Please design the link for the two outer rows of a bracelet band. Two of them, facing each other across the band, are joined for good by two pins and carry the middle row between them.

Take the first pin's axis as datum; the second is parallel, 3.3 mm along. The pins are 10.8 mm long and 1.1 mm in diameter, with ridged ends 1.15 mm over the crests and 1.8 mm long. The links must end up 7.0 mm apart without a gauge, and the outer flanks 12 mm apart. Those flanks are on show and should be plain.

Along the row, the next link's nearest pin is 3.3 mm beyond ours, and both links need to swing. Thickness off the wrist is limited to 4 mm. A 100 N pull is shared by the pair. The bracelet is worn in sea water and next to skin. Yearly need: 600,000.

A plain outer flank rules out holes right through, so the pins go into blind holes from the inner flank and hold by their ridges. Each hole is 1.05 mm across, 0.1 mm under the crests.

Depth does the gauging. At 1.9 mm, with a flat floor, a 10.8 mm pin stands on both floors and leaves 7.0 mm between the links. The link is 2.5 mm wide, so 0.6 mm of skin stays behind each hole.

The material is 316L, for salt water and skin. At 600,000 a year the shape must come off a bar with little handling: one section without undercuts, milled and drilled, then slit off. Inner flank and hole floors are cut in one holding, because their distance sets the gap.

The section is flat below and domed to 3 mm. It runs 1.25 mm past each pin, and its rounded foot keeps the swing within 1.53 mm, short of halfway to the next pin.

CAD program (CadQuery, mm):

```python
"""Side link.

The origin is midway between the pins, on the inner flank: the first pin's axis is at x = -1.65, y = 0.
x runs along the band, y away from the wrist and z to the outer flank.
"""

import cadquery as cq

SIDE_W = 2.5
EDGE_R = 0.15  # tumbled and polished edges
LINK_SPAN = 3.3
OVERHANG = 1.25  # pin to the end of the link
LINK_H, PIN_H = 3, 1.2  # crown and pins, above the wrist side
LINK_SHOULDER = 1.3
SHOULDER_R, FOOT_R = 1.3, 0.5
BOTH_ENDS = [-1, 1]
BLIND_D, BLIND_DEPTH = 1.05, 1.9  # flat-bottomed


def link_section(span, shoulder):
    """Flat toward the wrist and domed outside."""
    x, y = span / 2 + OVERHANG, shoulder - PIN_H
    return (
        cq.Sketch()
        .segment((-x, y), (-x, -PIN_H))
        .segment((x, -PIN_H))
        .segment((x, y))
        .arc((x, y), (0, LINK_H - PIN_H), (-x, y))
        .assemble()
        .vertices(">Y")
        .fillet(SHOULDER_R)
        .reset()
        .vertices("<Y")
        .fillet(FOOT_R)
        .reset()
    )


span = LINK_SPAN
shoulder = LINK_SHOULDER
width = SIDE_W

profile = link_section(span, shoulder)
body = (
    cq.Workplane("XY")
    .placeSketch(profile)
    .extrude(width)
    .faces("|Z")
    .edges()
    .fillet(EDGE_R)
    .faces("<Z")
    .workplane(origin=(0, 0, 0))
    .pushPoints([(end * span / 2, 0) for end in BOTH_ENDS])
    .hole(BLIND_D, BLIND_DEPTH)
)

result = body
```
